Keeps the light of 49 lamps apart in the pressed top of a toy cube, and ties its layers together.

Datum: upper face of the lamp board, at its centre. Sizes in mm.

- Lamp board: 48 square, 1.2 thick, lamps 7 x 7 at 6.7 pitch. It has 2.0 holes at (±16.75, ±16.75) for 1.7 x 5 screws from below.
- Diffuser: rests on this part at z 4.9.
- Clear cap: inside 49.2 square with corners of 6.1; its skirt ends at z 1.2. At the middle of each side a springy hook, 5.6 wide and 1.05 thick, reaches down with its outer face 26.0 from the centre. Its barb stands out 0.45 and catches at z -0.3.
- Load: 50 N from a fingertip, down to the board.
- Light must go up, not sideways.
- 30,000 a year.

The webs both block light and carry the finger. They are 1.05 mm thick at the top and about 1.2 mm at the foot, so each cell opens upward by 1 degree a side. That releases the mould's core and helps to throw light at the diffuser. White ABS reflects well, takes thread-forming screws and moulds in a straight pull.

The screws fall where four cells meet, so the bosses of 3.6 mm sit on web crossings and shade only the corners of cells. A 5 mm screw bites 3.8 mm.

For the cap's hooks, an ear stands out at the middle of each side, 10 mm wide and 1.1 mm thick, low enough to pass under the skirt. Its slot is 6.3 mm wide and ends 26.1 mm out, so a hook has to bend 0.35 mm on its way through, then catches beneath. The block itself is 48.2 mm square and drops freely into the cap.

The model, in build123d:

```python
"""Light grid."""

from functools import cache
from math import radians, tan
from build123d import *

HEIGHT = 65.4
DRAFT = 1
RIB = 1.2
RIB_DRAFT = 0.5
CAP = 52
LED_COUNT = 7
LED_PITCH = 6.7
CAP_ROOF = 1.5
FLANGE_OUT = 27.3
HOOK_W = 6  # at its root
GRID = 48.2
GRID_CORNER = 5.6
GRID_WEB = 1.05
GRID_FOOT = 57.6
DIFFUSER_T = 1.4
DIFFUSER_Z = HEIGHT - CAP_ROOF - DIFFUSER_T
GRID_H = DIFFUSER_Z - GRID_FOOT
GRID_EAR = (10, 1.1)
GRID_SCREW_AT = 2.5 * LED_PITCH
PILOT = 1.35
BOSS_D = 3.6
QUARTERS = ((1, 1), (-1, 1), (-1, -1), (1, -1))
GRID_SCREWS = [(sx * GRID_SCREW_AT, sy * GRID_SCREW_AT) for sx, sy in QUARTERS]
LIGHTS = [((column - LED_COUNT // 2) * LED_PITCH, (row - LED_COUNT // 2) * LED_PITCH) for row in range(LED_COUNT) for column in range(LED_COUNT)]
ON_BASE = (Align.CENTER, Align.CENTER, Align.MIN)
OUTWARD = (Align.MIN, Align.CENTER)


def level(z):
    return Plane.XY.offset(z)


def lean(height, angle=RIB_DRAFT):
    return height * tan(radians(angle))


def pilot_hole(d, depth):
    """A cored hole for a thread-forming screw, with draft and a lead-in; it runs up from z = 0."""
    with BuildPart() as hole:
        with BuildSketch(Plane.XZ):
            Polygon((0, 0), (d / 2 + 0.3, 0), (d / 2, 0.3), (d / 2 - lean(depth), depth), (0, depth), align=None)
        revolve(axis=Axis.Z)
    return hole.part


def light_cell(corner=0.5):
    """The room over one light, widest at the top; one of its corners may be rounder."""
    with BuildPart() as cell:
        with BuildSketch(level(GRID_H)) as plan:
            Rectangle(LED_PITCH - GRID_WEB, LED_PITCH - GRID_WEB)
            *others, outermost = plan.vertices().sort_by(lambda v: v.X + v.Y)
            fillet(outermost, corner)
            fillet(others, 0.5)
        extrude(amount=-GRID_H)
        draft(cell.faces().filter_by(Axis.Z, reverse=True), level(GRID_H), -DRAFT)
    return cell.part


@cache
def make_light_grid():
    plain, rounder = light_cell(), light_cell(GRID_CORNER - RIB)
    last = max(LIGHTS)[0]
    with BuildPart() as grid:
        with BuildSketch():
            RectangleRounded(GRID, GRID, GRID_CORNER)
        extrude(amount=GRID_H, taper=RIB_DRAFT)
        # One cell to each light
        with Locations([(x, y) for x, y in LIGHTS if min(abs(x), abs(y)) < last]):
            add(plain, mode=Mode.SUBTRACT)
        with PolarLocations(0, 4):
            with Locations((last, last)):
                add(rounder, mode=Mode.SUBTRACT)
        # Screw bosses where webs cross
        with Locations(GRID_SCREWS):
            Cone(BOSS_D / 2, BOSS_D / 2 - lean(GRID_H, DRAFT), GRID_H, align=ON_BASE)
            add(pilot_hole(PILOT, GRID_H), mode=Mode.SUBTRACT)
        # Ears for the cap's hooks
        with BuildSketch():
            with PolarLocations(GRID / 2 - 0.6, 4):
                RectangleRounded(FLANGE_OUT - GRID / 2 + 0.6, GRID_EAR[0], 0.5, align=OUTWARD)
            with PolarLocations(GRID / 2, 4):
                Rectangle(CAP / 2 + 0.1 - GRID / 2, HOOK_W + 0.3, align=OUTWARD, mode=Mode.SUBTRACT)
        extrude(amount=GRID_EAR[1])
    return grid.part


result = make_light_grid()
```
